All of a mobile robot's electronics, about 1 kg, go on one removable carrier that stands upright inside the cabinet's front.

- Room: 508 mm between posts, 383 mm from the lower rail's underside to the shelf.
- It is screwed to two wooden rails, centre lines 353 mm apart, with 3.5 mm screws 340 mm apart.
- Three circuit boards, 130 × 96 mm, M3 holes at 120 × 86 mm, with space beneath.
- Seven units on two M3 screws each, at pitches of 67 (receiver, contactor), 72 (converter, two fuse holders), 102 (wheel driver) and 112 mm (fuse block).
- Units are replaced from the front of the carrier, with no reach behind it.
- Indoor use, with jolts from rolling.
- One a year.

No reach behind means captive threads, so everything sits on pressed-in standoffs and clinch nuts. Those need a ductile sheet: 2 mm 5052-H32 takes them and bends at a 2 mm inside radius.

Once bent, the tray is 470 × 381 mm, which laps both rails and clears posts and shelf. Both upright edges are turned up 20 mm toward the boards. These lips stiffen the free height between the rails.

The three boards stand in a row at 145 mm pitch, which leaves 15 mm between them and over 20 mm to the lips for plugs. The seven units fill the space below. That makes 12 holes for standoffs and 14 for clinch nuts, all 4.2 mm and laser-cut with the outline before bending: they lie over 20 mm from the bends, which therefore don't distort them, and one tray a year wouldn't pay for a drilling jig. Four 4.5 mm holes take the rail screws.

The model, in CadQuery:

```python
"""Tray, drawn lying on its back: in the cabinet y is up, x is to the robot's right and z points to the boards. The origin is the middle of the sheet's back."""

import cadquery as cq

HEIGHT = 1040
PLY = 6
WAIST = 320
RIM_T = 15
LID_T = PLY
PANEL_TOP = HEIGHT - RIM_T
DECK_Z = 111
DECK_T = 18
SHELF_T = 12
DECK_TOP, SHELF_TOP = DECK_Z + DECK_T, 700
SHELF_Z, TOP_Z = SHELF_TOP - SHELF_T, PANEL_TOP - LID_T - SHELF_T
RAIL = 30
RAIL_ZS = (DECK_TOP, WAIST - RAIL / 2, SHELF_Z - RAIL, TOP_Z - RAIL)
ENDS = SIDES = (-1, 1)
TRAY_SCREW_YS = (-170, 170)
TRAY_W, TRAY_T, TRAY_LIP = 470, 2, 20
TRAY_H, TRAY_Z = SHELF_Z - RAIL_ZS[1] - 2, (SHELF_Z + RAIL_ZS[1]) / 2
TRAY_SCREWS = [(y, z + RAIL / 2 - TRAY_Z) for z in RAIL_ZS[1:3] for y in TRAY_SCREW_YS]
BOARD_L = 130
BOARD_W = 96
CLINCH_D = 4.2
BOARD_HOLES = [(e * (BOARD_L / 2 - 5), s * (BOARD_W / 2 - 5)) for e in ENDS for s in SIDES]
BOARDS = [(145, 85), (-145, 85), (0, 85)]  # right arm, left arm, head and wheels
STANDOFFS = [(x + u, y + v) for x, y in BOARDS for u, v in BOARD_HOLES]
UNITS = {  # place on the tray, then length, width and height
    "Receiver": ((-150, -35), (55, 35, 16)), "Converter": ((-40, -35), (60, 45, 22)), "Wheel driver": ((110, -35), (90, 65, 30)),
    "Main fuse": ((-150, -120), (60, 25, 28)), "Contactor": ((-40, -120), (55, 45, 50)), "Fuse block": ((110, -120), (100, 45, 32)),
    "Control fuse": ((-150, -80), (60, 25, 28)),
}
EAR = 12
UNIT_SCREWS = [(x + e * (size[0] + EAR) / 2, y) for (x, y), size in UNITS.values() for e in ENDS]


def holes(points, d, depth):
    return cq.Workplane("XY").pushPoints(points).circle(d / 2).extrude(depth)


def rounded(width, z, r):
    """A block from z up to the lip's edge, its long bottom edges rounded to r."""
    return (
        cq.Workplane("XY", origin=(0, 0, z))
        .box(width, TRAY_H, TRAY_LIP - z, centered=(True, True, False))
        .faces("<Z").edges("|Y").fillet(r)
    )


tray = (
    rounded(TRAY_W, 0, 2 * TRAY_T)
    .cut(rounded(TRAY_W - 2 * TRAY_T, TRAY_T, TRAY_T))
    .cut(holes(TRAY_SCREWS, 4.5, TRAY_T))
    .cut(holes(STANDOFFS + UNIT_SCREWS, CLINCH_D, TRAY_T))
)

result = tray
```
